This piece closes the front of a floor jack's power unit, guides the ram and ends its stroke. Measured forward from the cylinder's mouth: the cylinder has an M58 × 1.5 outside thread, with vents from 16.5 mm behind the mouth that must stay open; the reservoir tube round it, 75 mm outside and 72 mm inside, ends at 9.7 mm; and a trunnion on the 30 mm ram comes back to 31 mm. Two crank ears swing past, 77 mm apart. The piston strikes the rear face with 143 kN, and up to 8 kN acts across the ram's tip. Oil must stay in and grit out. 20,000 a year.

The piston's blow pulls on the skirt that screws over the cylinder. The skirt is 15 mm long, which leaves the vents open, and 70 mm across, which just enters the reservoir. At its thread relief the stress is 143,000 / 1,151 mm² = 124 MPa, so ductile iron is strong enough. It also makes a good plain bearing, and no separate bush is needed.

The ram runs directly in a 30 mm bore. Its O-ring sits near the front, so most of the guide lies in oil. There is no separate wiper, so this ring must also keep the grit out. A second O-ring on a 10 mm spigot seals the reservoir radially, and a 75 mm flange keeps the tube in place without clamping it.

A 46 mm hexagon takes the spanner. The nut ends 28 mm from the mouth, 3 mm short of the trunnion. It is turned from continuous-cast bar, and the hexagon is milled.

The part in FreeCAD (millimetres):

```python
"""Tank nut."""

import math

import FreeCAD as App
import Part
from FreeCAD import Vector

CYLINDER_D = 58
FINE = 1.5
TANK_D = 75
TANK_WALL = 1.5
NUT_SKIRT, NUT_SKIRT_D, NUT_SPIGOT, NUT_L, NUT_AF, NUT_HEX = 15, 70, 10, 28, 46, 14
RAM_D = 30

TANK_GROOVE = (68, 3.5, 7)  # on the nut, for an O-ring 67 x 2.65
RAM_GROOVE = (35.2, 21, 25.2)
TANK_BORE = TANK_D - 2 * TANK_WALL

fit = TANK_BORE - 0.7
groove_d, groove_z0, groove_z1 = TANK_GROOVE
ram_groove_d, ram_groove_z0, ram_groove_z1 = RAM_GROOVE


def turned(profile):
    """Solid of revolution about Z from a closed profile of (radius, z) points."""
    points = [Vector(r, 0, z) for r, z in profile]
    face = Part.Face(Part.makePolygon(points + points[:1]))
    return face.revolve(Vector(0, 0, 0), Vector(0, 0, 1), 360)


body = turned([
    (0, -NUT_SKIRT),
    (NUT_SKIRT_D / 2, -NUT_SKIRT),
    (NUT_SKIRT_D / 2, 0),
    (fit / 2, 2),
    (fit / 2, groove_z0),
    (groove_d / 2, groove_z0),
    (groove_d / 2, groove_z1),
    (fit / 2, groove_z1),
    (fit / 2, NUT_SPIGOT),
    (TANK_D / 2, NUT_SPIGOT),
    (TANK_D / 2, NUT_L - NUT_HEX),
    (0, NUT_L - NUT_HEX),
])

hex_r = NUT_AF / 2 / math.cos(math.pi / 6)
corners = [
    Vector(hex_r * math.cos(i * math.pi / 3), hex_r * math.sin(i * math.pi / 3), NUT_L - NUT_HEX)
    for i in range(6)
]
hexagon = Part.Face(Part.makePolygon(corners + corners[:1])).extrude(Vector(0, 0, NUT_HEX))

bore = turned([
    (0, -NUT_SKIRT),
    (CYLINDER_D / 2, -NUT_SKIRT),
    (CYLINDER_D / 2, -2 * FINE),
    ((CYLINDER_D + 0.6) / 2, -2 * FINE),
    ((CYLINDER_D + 0.6) / 2, 0),
    ((RAM_D + 1) / 2, 0),
    (RAM_D / 2, 1),
    (RAM_D / 2, ram_groove_z0),
    (ram_groove_d / 2, ram_groove_z0),
    (ram_groove_d / 2, ram_groove_z1),
    (RAM_D / 2, ram_groove_z1),
    (RAM_D / 2, NUT_L),
    (0, NUT_L),
])

result = body.fuse(hexagon).cut(bore).removeSplitter()
Part.show(result)
```
